- Housing of an overhead spring tool balancer; carries every other part.
- Datum: spindle axis at the cover joint; x right, y back, z up.
- Cover: 169.5 mm spigot; M6 bolts at radius 90, ±47.5° and ±142.5° from top. Radial 10 mm stop pins behind them, y 22.
- Drum with rope: radius 81.5 to y 47.5, 72 at y 58, 38 at y 92.
- Spindle: 12 mm journal, y 119.5–127.
- Worm: vertical, x -20.8, y 113; 22 and 8 mm journals; 670 N upward.
- Hook shaft: 12 mm, vertical, x 35, y 66; 17 mm head inside; 484 N.
- Rope: hangs between x 36, y 92 and x 70, y 58, through a guide.
- Lock plunger: 10 mm, from below, y 46.5; cross pin rests at two heights, 6 mm apart.
- Rope anchor: reached from the left, y 51.
- Safety cable: 10 mm link.
- Dust, oil mist, knocks; 20,000 a year.

At 20,000 a year a die pays, so the case is die-cast in aluminium A380 with walls near 3 mm. Bores and threads are machined, and the outside is powder coated.

The case follows the drum and narrows from radius 88 to 50 mm at the back. The hook's boss stands in the space this frees. Its top is 84.5 mm above the spindle, below the 90 mm rim, which saves height. The shaft's head bears on a seat inside, so the 484 N presses on metal and hangs on no thread.

Four lugs, 36 mm deep, each take a cover bolt from the front, a stop pin across and a locking screw from behind. The worm pushes against a floor nearly 6 mm thick above its bore.

A window of about 67 x 62 mm on the left bares the rope's anchor. Two crossed slots under the lock boss, one 6 mm deeper, hold the plunger's pin. The eye's 13 mm hole passes the 10 mm link.

The part in CadQuery (millimetres):

```python
"""Case."""

import math
import cadquery as cq

DRAFT = 1.5
RIM_R, MOUTH_R, WALL_R = 90, 85, 88
CONE_Y, BACK_Y, BACK_R, WALL = 47, 101, 50, 3  # the back follows the drum
LUG_CLOCKS = (47.5, 142.5, -142.5, -47.5)
LUG_R = 98
LUG_W = 19
LUG_L = 36
BOLT_R = 90
STOP_Y = 22
STOP_D = 10
STOP_SEAT_R = 97.65
EYE_Y, EYE_T, EYE_Z, EYE_R, EYE_HOLE = 17.5, 8.5, 101.5, 13, 13
WINDOW_Z, WINDOW_Y, LIP = (-41, 21), (23, 90), 4
HOOK_X = 35
HOOK_Y = 66
HOOK_BOSS_Z = 84.5
SWIVEL_D = 12
SWIVEL_SEAT_Z = 71
ROPE_R = 36
ROPE_Y = 92
DRUM_TURNS = 5.7
GROOVE_PITCH = 6
GROOVE_RISE = 6
CONE_ANGLE = math.degrees(math.atan2(GROOVE_RISE, GROOVE_PITCH))
OUTLET_Z = -65
OUTLET_W = 18.5
OUTLET_SLOT = 13
OUTLET_INSET = 2.5
ROPE_RUN = DRUM_TURNS * math.hypot(GROOVE_RISE, GROOVE_PITCH)
OUTLET_RUN = ROPE_RUN + 4
GUIDE_SCREWS = OUTLET_RUN + 23
OUTLET = (
    cq.Location((ROPE_R, ROPE_Y, 0))
    * cq.Location((0, 0, 0), (0, 0, 1), CONE_ANGLE - 90)
    * cq.Location((ROPE_RUN / 2, -OUTLET_INSET, 0))
)
JOURNAL_D = 12
WORM_X = -20.8
WORM_Y = 113
POCKET_Y = 120
HOUSING_Y = 128
WORM_BORE = 22
WORM_PILOT_D = 8
WORM_SEAT_Z = 17
WORM_TOP_Z = 23
WORM_MOUTH_Z = -25
PIN_HEAD_D = 10
HOLLOW_D = 12
HOLLOW_PITCH = 1
HOLLOW_TAP_L, HOLLOW_BORE_L, LOCK_GUIDE_L = 7, 8.5, 24
LOCK_SEAT_R = 101
LOCK_TRAVEL = 6
LOCK_Y, LOCK_BOSS_D, LOCK_END_R, LOCK_LAND_R = 46.5, 26, 116, 112
HANDLE_D = 3
HANDLE_R = 111


def clock(angle, r, y):
    return (r * math.sin(math.radians(angle)), y, r * math.cos(math.radians(angle)))


def at_depth(y):
    """A workplane seen from the front; its normal points forward."""
    return cq.Workplane("XZ", origin=(0, y, 0))


def outline(corners):
    """A sketch from corners (u, v), or (u, v, radius) where they are rounded."""
    points = [c[:2] for c in corners]
    sketch = cq.Sketch().polygon(points + points[:1])
    for u, v, radius in (c for c in corners if len(c) == 3):
        sketch = sketch.vertices(cq.selectors.NearestToPointSelector((u, v, 0))).fillet(radius).reset()
    return sketch


def turned(corners, plane="XZ"):
    """A solid of revolution about the plane's upright axis from corners (r, height)."""
    return cq.Workplane(plane).placeSketch(outline(corners)).revolve(360, (0, 0, 0), (0, 1, 0))


def drill(body, holes):
    """Cuts the holes of a table, with their drill points and plain threads."""
    for hole in holes:
        r, depth = hole["d"] / 2, hole["depth"]
        mouth = [(hole["tap"] / 2, -1), (hole["tap"] / 2, hole["tap_depth"]), (r, hole["tap_depth"])] if "tap" in hole else [(r, -1)]
        tool = turned([(0, -1), *mouth, (r, depth), (0, depth + 0.6 * r)]).val()
        body = body.cut(cq.Workplane(obj=tool.moved(cq.Plane(hole["at"], None, hole["along"]).location)))
    return body


COVER_BOLT_HOLES = [dict(at=clock(a, BOLT_R, 0), along=(0, 1, 0), d=5, depth=20, tap=6, tap_depth=16) for a in LUG_CLOCKS]
GUIDE_HOLES = [
    dict(at=(OUTLET * cq.Location((s * GUIDE_SCREWS / 2, 0, OUTLET_Z))).toTuple()[0], along=(0, 0, 1), d=3.3, depth=13, tap=4, tap_depth=10)
    for s in (-1, 1)
]
SET_SCREW_HOLES = [dict(at=clock(a, BOLT_R, LUG_L + 2), along=(0, -1, 0), d=4.2, depth=16, tap=5, tap_depth=14) for a in LUG_CLOCKS]
CROSS_HOLES = [
    *[dict(at=clock(a, STOP_SEAT_R, STOP_Y), along=clock(a, -1, 0), d=STOP_D, depth=15) for a in LUG_CLOCKS],
    dict(at=(HOOK_X, HOOK_Y, HOOK_BOSS_Z), along=(0, 0, -1), d=SWIVEL_D + 0.2, depth=18),
    dict(at=(0, EYE_Y - EYE_T / 2, EYE_Z), along=(0, 1, 0), d=EYE_HOLE, depth=EYE_T + 1),
]


def lugs(end_y, draft):
    """The four lugs, from the joint face on; the one by the rope outlet has a plumb flank."""
    half, root = LUG_W / 2, 72
    body = cq.Workplane("XY")
    for angle in LUG_CLOCKS:
        flare = 22 if angle == LUG_CLOCKS[1] else 3
        lug = (
            at_depth(0)
            .placeSketch(outline([(half + 3, root), (half, LUG_R, 2.5), (-half, LUG_R, 2.5), (-half - flare, root)]))
            .extrude(-end_y, taper=draft)
            .faces(">Y").edges().fillet(1.2)
        )
        body = body.add(lug.rotate((0, 0, 0), (0, 1, 0), angle))
    return body.combine()


def make_case_room():
    """The hollow of the case, with the pockets of the worm wheel and of the swivel shaft's head"""
    floor = BACK_Y - WALL
    room = turned([(0, 0), (MOUTH_R, 0), (MOUTH_R - 1, CONE_Y, 3), (BACK_R - 1.5, floor, 3), (15.5, floor, 1),
                   (14.5, POCKET_Y, 0.8), (0, POCKET_Y)], "XY")
    head_pocket = (
        at_depth(HOOK_Y + 10)
        .center(HOOK_X, SWIVEL_SEAT_Z - 25)
        .placeSketch(cq.Sketch().rect(19, 50).vertices().fillet(1))
        .extrude(38, taper=-0.6)
    )
    # cores out the wide lug
    lug_core = (
        at_depth(0)
        .polarArray(MOUTH_R - 2, 97 - LUG_CLOCKS[1], 360, 1)
        .slot2D(8 + 8, 8)
        .extrude(WALL - LUG_L, taper=DRAFT)
    )
    # blunts the lip of the rope outlet
    lip_plane = cq.Plane(OUTLET * cq.Location((-1, -4, -51.5)) * cq.Location((0, 0, 0), (1, 0, 0), 4))
    outlet_lip = cq.Workplane(lip_plane).slot2D(OUTLET_RUN, 9).extrude(15)
    return room.union(head_pocket).union(lug_core).union(outlet_lip)


def make_window():
    """The opening for changing the rope; it widens outward."""
    return (
        cq.Workplane("YZ", origin=(-WALL_R - 8, 0, 0))
        .center(sum(WINDOW_Y) / 2, sum(WINDOW_Z) / 2)
        .placeSketch(cq.Sketch().rect(WINDOW_Y[1] - WINDOW_Y[0], WINDOW_Z[1] - WINDOW_Z[0]).vertices().fillet(3))
        .extrude(68, taper=DRAFT)
    )


def make_case_casting():
    lips = turned([(0, 15), (WALL_R - 1, 15), (WALL_R + 3.5, 27, 6), (WALL_R + 3, CONE_Y, 3), (58, WINDOW_Y[1] + 3),
                   (50, WINDOW_Y[1] + 6), (0, WINDOW_Y[1] + 6)], "XY")
    low, high = WINDOW_Z[0] - LIP, WINDOW_Z[1] + LIP
    lips = lips.intersect(
        at_depth(0)
        .placeSketch(outline([(-96, low - 1), (-25, low - 8), (-25, high + 8), (-96, high + 1)]))
        .extrude(-95, taper=DRAFT)
    )

    top = EYE_Z + EYE_R
    front, back = EYE_Y - EYE_T / 2, EYE_Y + EYE_T / 2
    eye = (
        at_depth(EYE_Y)
        .placeSketch(outline([(-16.5, 80), (16.5, 80), (EYE_R, top, EYE_R), (-EYE_R, top, EYE_R)]))
        .extrude(EYE_T, both=True)
        .intersect(
            cq.Workplane("YZ")
            .placeSketch(outline([(front - 0.7, 79), (back + 0.7, 79), (back - 0.5, 116), (front + 0.5, 116)]))
            .extrude(20, both=True)
        )
        .faces("<Y or >Y").edges("not <Z").fillet(1.5)
    )

    worm_housing = (
        at_depth(BACK_Y - 2)
        .center(WORM_X, (WORM_TOP_Z + WORM_MOUTH_Z) / 2)
        .rect(WORM_BORE + 8, WORM_TOP_Z - WORM_MOUTH_Z)
        .extrude(-28.5, taper=DRAFT)
        .faces(">Y").edges("|Z").fillet(13)
    )

    # lock boss; z points down
    r = LOCK_BOSS_D / 2
    lock_boss = turned([(0, 70), (r + 1, 70), (r, LOCK_END_R, 0.8), (10.3, LOCK_END_R), (9.7, LOCK_SEAT_R), (0, LOCK_SEAT_R)])
    for floor, turn in ((HANDLE_R - HANDLE_D / 2, 90), (HANDLE_R - HANDLE_D / 2 - LOCK_TRAVEL, 0)):  # release notch, lock slot
        lock_boss = lock_boss.cut(
            cq.Workplane("XY", origin=(0, 0, floor))
            .rect(2 * LOCK_BOSS_D, HANDLE_D + 0.6)
            .extrude(14, taper=-3)
            .rotate((0, 0, 0), (0, 0, 1), turn)
        )
    # the handle swings over these two quarters
    for x, y in ((8, -8), (-8, 8)):
        lock_boss = lock_boss.cut(cq.Workplane("XY", origin=(x, y, LOCK_LAND_R)).rect(16, 16).extrude(5))
    lock_boss = lock_boss.union(turned([(0, 80), (3.5, 80), (2.5, 108, 1), (0, 108)]).translate((0, r + 1, 0)))

    drum = turned([(0, 0), (RIM_R, 0), (RIM_R - 0.1, 4, 1), (WALL_R, 6, 3), (WALL_R - 0.8, CONE_Y + 1, 6),
                   (BACK_R, BACK_Y, 6), (0, BACK_Y)], "XY")
    case_lugs = lugs(LUG_L, DRAFT)
    case = drum.union(case_lugs)

    def in_the_corner(edge):
        """Whether an edge runs where the lugs meet the drum."""
        middle = edge.positionAt(0.5)
        point = cq.Vertex.makeVertex(*middle.toTuple())
        return 0.1 < middle.y < LUG_L + 1 and all(point.distance(body.val()) < 0.01 for body in (drum, case_lugs))

    case = case.newObject([e for e in case.edges().vals() if in_the_corner(e)]).fillet(2.5)
    case = (
        case.union(lips)
        .union(eye)
        .union(worm_housing)
        .union(lock_boss.rotate((0, 0, 0), (1, 0, 0), 180).translate((0, LOCK_Y, 0)))
    )
    case = case.union(turned([(0, BACK_Y - 1), (18.3, BACK_Y - 1), (17.5, POCKET_Y + 3.5, 3), (10.5, POCKET_Y + 3.5, 1),
                              (10, HOUSING_Y, 1), (0, HOUSING_Y)], "XY"))

    case = case.union(
        turned([(0, 25), (16.2, 25), (15.2, HOOK_BOSS_Z - 6, 6), (12.5, HOOK_BOSS_Z, 1.5), (0, HOOK_BOSS_Z)])
        .translate((HOOK_X, HOOK_Y, 0))
    )
    case = case.union(
        at_depth(CONE_Y - 4)
        .placeSketch(outline([(HOOK_X - 14, 35), (HOOK_X + 15, 35), (HOOK_X + 14, 75.5, 4), (HOOK_X - 13, 75.5, 4)]))
        .extrude(CONE_Y - 4 - HOOK_Y, taper=DRAFT)
    )

    outlet_plane = cq.Plane(OUTLET * cq.Location((0, 0, OUTLET_Z)))
    for run, width in ((OUTLET_RUN, OUTLET_W), (GUIDE_SCREWS, 8)):  # rope outlet, with a rib for each screw
        trunk = cq.Workplane(outlet_plane).slot2D(run + width, width).extrude(4 - OUTLET_Z, taper=-0.8)
        case = case.union(trunk.faces(">Z").edges().fillet(4))
    case = case.cut(cq.Workplane(outlet_plane).slot2D(OUTLET_RUN + OUTLET_SLOT, OUTLET_SLOT).extrude(60, taper=2))

    return case.cut(make_case_room()).cut(make_window())


case = make_case_casting()
case = drill(case, COVER_BOLT_HOLES + GUIDE_HOLES + SET_SCREW_HOLES + CROSS_HOLES)
case = case.cut(at_depth(HOUSING_Y).circle(JOURNAL_D / 2).extrude(20 / 2, both=True))
for d, end_z in ((WORM_BORE, WORM_SEAT_Z), (WORM_PILOT_D, WORM_TOP_Z)):
    case = case.cut(cq.Workplane("XY", origin=(WORM_X, WORM_Y, WORM_MOUTH_Z)).circle(d / 2).extrude(end_z - WORM_MOUTH_Z))
# M12 x 1 and the plunger's guide
for d, depth in ((HOLLOW_D, HOLLOW_TAP_L), (HOLLOW_D - HOLLOW_PITCH, HOLLOW_BORE_L), (PIN_HEAD_D, LOCK_GUIDE_L)):
    case = case.cut(cq.Workplane("XY", origin=(0, LOCK_Y, -LOCK_SEAT_R)).circle(d / 2).extrude(depth))

result = case
```
